The right wall of a robot's hood closes the space between the top panel and a base plate. Points are (x right of the middle, y rearward, z above ground), in mm, and lie on the sheets' outer faces; the plate's top is at z 413. The top's edge runs through (370, -588, 415), (350, -560, 415), (342, -548, 440), (304, -85, 564), (214, 70, 669) and (140, 293, 694); a rear panel's edge drops from there to (293, 185, 415). The foot runs from (350, -560, 415) to (350, -15, 415), then inward to that last point. M6 threads in the plate lie at (375, -566), (371, -467) and (368, -70). The slanting rear part carries a door. From (350, -15, 415), along the foot and up the slant, its corners are (18, 22), (196, 22), (312, 266), (135, 248) and (-25, 148). Two hinges take M4 screws 12 mm outside its front edge, 26 and 108 mm up it. It meets spray and heat; 60 a year.

The edges are given, so the choice is how few pieces make them. The long wall and the slanting part differ by only 16 degrees, so one sheet with a shallow bend covers both and saves a visible weld. A second bend turns out a foot flange 38 mm wide for the plate's screws. The flange ends where the slanting part begins, so that part's foot, 208 mm long, stands up to 2 mm clear of the plate and lets spray in. A bead of silicone sealant must close this slit once the hood is screwed down, and again whenever the hood has been off.

The sheet is 5052 aluminium, 2 mm thick, which folds and TIG welds well. It is laser cut, and powder coated after it is welded to its neighbours.

The flange's holes are 8 mm for M6, because welding draws the hood out of shape. The door's opening follows the door's outline 12 mm inside it, with 5 mm corners. That gives a lap all round against spray, and an edge for the latch to grip. The hinges need only a 4.5 mm hole each.

The model, in CadQuery:

```python
"""Right hood side. Here x points to the left, so this wall lies at negative x."""

import math
import cadquery as cq

X, Z = cq.Vector(1, 0, 0), cq.Vector(0, 0, 1)
CLEARANCE = {3: 3.4, 4: 4.5, 5: 5.5, 6: 6.6, 8: 9, 10: 11, 12: 13.5, 16: 18}  # ISO 273 medium, but M16 has 18 for 17.5
DECK_TOP = 405
PLATE_T = 8
PLATE_TOP = DECK_TOP + PLATE_T
HOOD_T, HOOD_BEND = 2, 3
HOOD_FOOT = PLATE_TOP + HOOD_T
HOOD_HALF, HOOD_LEAN, HOOD_FRONT, HOOD_FLANGE, HOOD_TOP, TOWER_HALF = 350, 17, -560, 28, 694, 140
LIP, LOW_SLOPE, KNEE_Y, HIGH_SLOPE, SHOULDER_Y, TOWER_FRONT_Y = (-548, 440), 15, -85, 34, 70, 293
CHEEK_FOOT_Y = (-15, 185)
HOOD_SCREWS = [(375, -566), (371, -467), (368, -70)]
DOOR = [(18, 22), (196, 22), (312, 266), (135, 248), (-25, 148)]  # on the cheek: along its foot, and up
HINGES = (26, 108)
HINGE_HOLE = 12


def tan(angle):
    return math.tan(math.radians(angle))


def sides_of(facet):
    return list(zip(facet, facet[1:] + facet[:1]))


def normal_of(facet):
    return sum((a.cross(b) for a, b in sides_of(facet)), cq.Vector()).normalized()


def fold_angle(normal, other, way):
    """The turn from one facet to the next over their shared side, positive where the sheet folds inward."""
    return math.degrees(math.atan2(normal.cross(other).dot(way), normal.dot(other)))


def weld(a, b, along=X):
    """A side welded to a neighbouring panel, which runs along the given direction."""
    return along.cross(b - a).normalized(), 0


def flat_corners(facet, beyond):
    """The flat part of an outer facet, anticlockwise from outside.
    For each side, beyond holds the next facet's normal and the bend radius (0 for a weld), or None at a free edge."""
    normal, lines = normal_of(facet), []
    for (a, b), beside in zip(sides_of(facet), beyond):
        way, back = (b - a).normalized(), 0
        if beside:
            other, r = beside
            angle = fold_angle(normal, other, way)
            back = (r + HOOD_T * (angle > 0)) * tan(abs(angle) / 2) + (0 if r else 0.03)
        lines.append((a + normal.cross(way) * back, way))
    return [
        p0 + way0 * ((p1 - p0).cross(way1).dot(normal) / way0.cross(way1).dot(normal))
        for (p0, way0), (p1, way1) in zip(lines[-1:] + lines, lines)
    ]


def face_of(points):
    return cq.Face.makeFromWires(cq.Wire.makePolygon(points, close=True))


def sheet(points, normal):
    return cq.Solid.extrudeLinear(face_of(points), normal * -HOOD_T)


def bend(p, q, u, v, normal, other):
    """The bend from side p-q of one flat to side u-v of the next, as long as both have it."""
    way = (q - p).normalized()
    angle = fold_angle(normal, other, way)
    p, q = p + way * max(0, (v - p).dot(way)), q + way * min(0, (u - q).dot(way))
    edge = face_of([p, q, q - normal * HOOD_T, p - normal * HOOD_T])
    if angle > 0:
        start, axis = p - normal * (HOOD_BEND + HOOD_T), way
    else:
        start, axis = p + normal * HOOD_BEND, way * -1
    return cq.Solid.revolve(edge, abs(angle), start, start + axis)


def slope_height(y):
    """The height of the hood's front slopes."""
    return LIP[1] + (min(y, KNEE_Y) - LIP[0]) * tan(LOW_SLOPE) + max(0, y - KNEE_Y) * tan(HIGH_SLOPE)


def on_ridge(y):
    z = slope_height(y)
    return cq.Vector((z - HOOD_FOOT) * tan(HOOD_LEAN) - HOOD_HALF, y, z)


FRONT_FOOT, NOSE_CORNER, KNEE = cq.Vector(-HOOD_HALF, HOOD_FRONT, HOOD_FOOT), on_ridge(LIP[0]), on_ridge(KNEE_Y)
SIDE_FOOT = cq.Vector(-HOOD_HALF, CHEEK_FOOT_Y[0], HOOD_FOOT)
TOWER_FRONT = cq.Vector(-TOWER_HALF, TOWER_FRONT_Y, HOOD_TOP)
CHEEK_WAY = normal_of([SIDE_FOOT, KNEE, TOWER_FRONT])


def on_cheek(y, z):
    return cq.Vector(SIDE_FOOT.x - ((y - SIDE_FOOT.y) * CHEEK_WAY.y + (z - SIDE_FOOT.z) * CHEEK_WAY.z) / CHEEK_WAY.x, y, z)


shoulder, cheek_foot = on_cheek(SHOULDER_Y, slope_height(SHOULDER_Y)), on_cheek(CHEEK_FOOT_Y[1], HOOD_FOOT)
edge_x, edge_y = -HOOD_HALF - 38, HOOD_FRONT - HOOD_FLANGE
mitre = cq.Vector(edge_x + 18, edge_y, HOOD_FOOT)
flange_ends = [cq.Vector(edge_x, SIDE_FOOT.y - 30, HOOD_FOOT), cq.Vector(edge_x, edge_y + 18, HOOD_FOOT)]

# The outer facets
wall = [FRONT_FOOT, NOSE_CORNER, KNEE, SIDE_FOOT]
flange = [FRONT_FOOT, SIDE_FOOT, *flange_ends, mitre]
cheek = [SIDE_FOOT, KNEE, shoulder, TOWER_FRONT, cheek_foot]
WALL_WAY = normal_of(wall)

# Their flat parts, between bends and welds
wall_flat = flat_corners(wall, [
    weld(FRONT_FOOT, NOSE_CORNER),
    weld(NOSE_CORNER, KNEE),
    (CHEEK_WAY, HOOD_BEND),
    (Z, HOOD_BEND),
])
flange_flat = flat_corners(flange, [(WALL_WAY, HOOD_BEND), None, None, None, weld(mitre, FRONT_FOOT)])
cheek_flat = flat_corners(cheek, [
    (WALL_WAY, HOOD_BEND),
    weld(KNEE, shoulder),
    weld(shoulder, TOWER_FRONT),
    weld(TOWER_FRONT, cheek_foot, Z * -1),
    None,
])

folded = sheet(wall_flat, WALL_WAY).fuse(
    sheet(flange_flat, Z),
    sheet(cheek_flat, CHEEK_WAY),
    bend(wall_flat[2], wall_flat[3], cheek_flat[0], cheek_flat[1], WALL_WAY, CHEEK_WAY),
    bend(wall_flat[3], wall_flat[0], flange_flat[0], flange_flat[1], WALL_WAY, Z),
    tol=1e-4,
).clean()

screw_holes = (
    cq.Workplane("XY", origin=(0, 0, HOOD_FOOT))
    .pushPoints([(-x, y) for x, y in HOOD_SCREWS])
    .circle(8 / 2)  # wide, for what welding draws
    .extrude(-HOOD_T)
)

# The right cheek, seen from inside: x along its foot, y up, z into the hood
CHEEK = cq.Plane(origin=SIDE_FOOT, xDir=cq.Vector(CHEEK_WAY.y, -CHEEK_WAY.x, 0), normal=CHEEK_WAY * -1)
DOOR_EDGE = (cq.Vector(DOOR[-1]) - cq.Vector(DOOR[0])).normalized()

door_opening = (
    cq.Workplane(CHEEK)
    .polyline(DOOR)
    .close()
    .offset2D(-12, "intersection")
    .extrude(HOOD_T)
    .edges(cq.selectors.ParallelDirSelector(CHEEK.zDir))
    .fillet(5)
)
hinge_holes = (
    cq.Workplane(CHEEK)
    .pushPoints([cq.Vector(DOOR[0]) + DOOR_EDGE * s + Z.cross(DOOR_EDGE) * HINGE_HOLE for s in HINGES])
    .circle(CLEARANCE[4] / 2)
    .extrude(HOOD_T)
)

result = (
    cq.Workplane(obj=folded)
    .edges("|Z")
    .edges("<X")
    .fillet(2)
    .cut(screw_holes)
    .cut(door_opening)
    .cut(hinge_holes)
)
```
